Owners should be able to choose whether their pool cleaner veers left or right. This ring does it, by steering the pump's jets; it is turned by hand, with wet fingers, in six clicks.

It runs on a fixed round wall of radius 48, between a flange at height 2 (radius 50.5) and the hull's underside at height 12. That underside is flat to radius 52 and then rises at about 13°. Heights are from the ground.

The wall has five ports, 18 wide, from height 4.5 to 12, at 60°, 120°, 180°, 240° and 300° from the bow; the bow itself is blank. Six right-angled vee notches, 0.9 deep, lie at 43° and every 60° on.

Each jet carries 6 litres a minute at about 0.7 m/s and should leave along the hull's rising underside. The click must hold against the jets and in handling, at around 0.5 N m. Treated water, sun, 30,000 a year.

Six windows over five ports is the idea: one window always faces the blank bow. The fins in the windows slant by 6°, left and right in turn. Whichever window is blanked, three jets lean one way and two the other, and one click swaps them.

The ring is moulded in ASA. Its band has a bore radius of 48.3 and is 2 mm thick, with 0.1 and 0.2 mm of play below and above. A lip slopes up from the windows to radius 60 at height 7 and lays the jets along the hull. Ribs under it give the fingers a grip.

Two opposite tongues are cut free from the band between windows. Each has a nub that must rise 0.8 mm to leave its notch. From root to nub a tongue is 19 mm long and 2.1 mm thick, so it strains by 1.5 × 2.1 × 0.8 / 19² = 0.7%, which ASA takes repeatedly. The click torque is to be tested.

CAD program (build123d, mm):

```python
"""Outlet ring. Its lip lays the jets along the hull's underside, and its fins slant them a little.

Heights are from the ground. Angles start 34 degrees round from the bow: the window at 26 meets the port at 60, and the nub at 9 the notch at 43.
"""

import math
from build123d import *

DRAFT = 1
RIB_DRAFT = 0.6
RIB = 1.2
BOWL_Z = 12
COVER_R = 48
COVER_WALL = 2
PORT_Z = 4.5
WINDOW_W = 20
FIN_SLANTS, FIN_PITCH, FIN_L = (6, -6, 6, -6, 6, -6), 6, 7  # the window that is blanked sets the turn, left or right
OUTLET_PLAY, OUTLET_LIP, OUTLET_CLICK = 0.3, (60, 7), 0.8
OUTLET_ROOT, OUTLET_NUB, OUTLET_WINDOW = -13, 9, 26  # angles of the detent tongue's root and nub, and of the first window
OUTLET_TONGUES = (0, 180)


def polar(r, angle, z=0):
    return (r * math.cos(math.radians(angle)), r * math.sin(math.radians(angle)), z)


def around(r, angles, z=0):
    """Places on a circle, each with its x pointing outward."""
    return [Location(polar(r, angle, z), (0, 0, angle)) for angle in angles]


def spaced(count, start=0):
    return [start + 360 / count * k for k in range(count)]


def lean(height, angle=DRAFT):
    return abs(height) * math.tan(math.radians(angle))


def profile(*points):
    """A half section through (radius, height) points; a third number rounds that corner."""
    with BuildSketch(Plane.XZ) as sketch:
        Polygon(*[point[:2] for point in points], align=None)
        for r, z, *corner in points:
            if corner:
                fillet(sketch.vertices().sort_by_distance((r, z, 0))[0], corner[0])
    return sketch.sketch if sketch.sketch.faces()[0].normal_at().Y < 0 else Sketch([-sketch.sketch.faces()[0]])


def rib(length, width, foot, tip, draft=RIB_DRAFT):
    """A rib along x between two heights, with these sizes at its tip."""
    grow = 2 * lean(tip - foot, draft)
    with BuildPart() as part:
        with BuildSketch(Plane.XY.offset(foot)):
            Rectangle(length + grow, width + grow)
        extrude(amount=tip - foot, taper=draft)
    return part.part


def vee(tip, depth, foot, top):
    """A detent's right-angled wedge that points at the axis from the radius tip."""
    with BuildPart() as part:
        with BuildSketch(Plane.XY.offset(foot)):
            Polygon((tip, 0), (tip + depth, -depth), (tip + depth, depth), align=None)
        extrude(amount=top - foot)
    return part.part


bore, foot, top = COVER_R + OUTLET_PLAY, COVER_WALL + 0.1, BOWL_Z - 0.2
band, (lip_r, lip_z) = bore + COVER_WALL, OUTLET_LIP
windows = spaced(len(FIN_SLANTS), OUTLET_WINDOW)
with BuildPart() as part:
    # Finger grips under the lip
    with Locations(around((band + lip_r) / 2, windows)):
        add(rib(6, RIB, BOWL_Z, foot))
    revolve(profile((band, foot), (lip_r, foot), (lip_r, lip_z - 1), (band, PORT_Z - 1)), Axis.Z, mode=Mode.INTERSECT)
    # Band with its windows, the lip, and three fins before each window
    revolve(profile((bore, foot), (band + 0.15, foot), (band, top), (bore + 0.15, top)), Axis.Z)
    with Locations(around(bore, windows)):
        add(rib(6, WINDOW_W, BOWL_Z, PORT_Z, DRAFT), mode=Mode.SUBTRACT)
    revolve(profile((band - 0.5, foot), (band + 1, foot), (lip_r, lip_z - 2, 0.6), (lip_r, lip_z, 0.5), (band + 0.5, PORT_Z), (band - 0.5, PORT_Z)), Axis.Z)
    for angle, slant in zip(windows, FIN_SLANTS):
        with Locations(around(band + 0.9 + FIN_L / 2, [angle])):
            with GridLocations(0, FIN_PITCH, 1, 3):
                with Locations(Rot(0, 0, slant)):
                    add(rib(FIN_L, RIB, PORT_Z, top))
    # Two opposite detent tongues, each cut free between two windows
    slot = profile((band + 0.1, foot), (band + 2.2, foot), (band + 2.35, top), (band - 0.1, top))
    for angle in OUTLET_TONGUES:
        revolve(slot.rotate(Axis.Z, angle + OUTLET_ROOT), Axis.Z, OUTLET_NUB + 6 - OUTLET_ROOT, mode=Mode.SUBTRACT)
        with Locations(around(bore + 1, [angle + OUTLET_NUB + 4.5])):
            add(rib(3.4, 2.2, BOWL_Z, foot, DRAFT), mode=Mode.SUBTRACT)
        with Locations(Rot(0, 0, angle + OUTLET_NUB)):
            add(vee(COVER_R - OUTLET_CLICK, 1.7, foot, foot + 3))

result = part.part
```
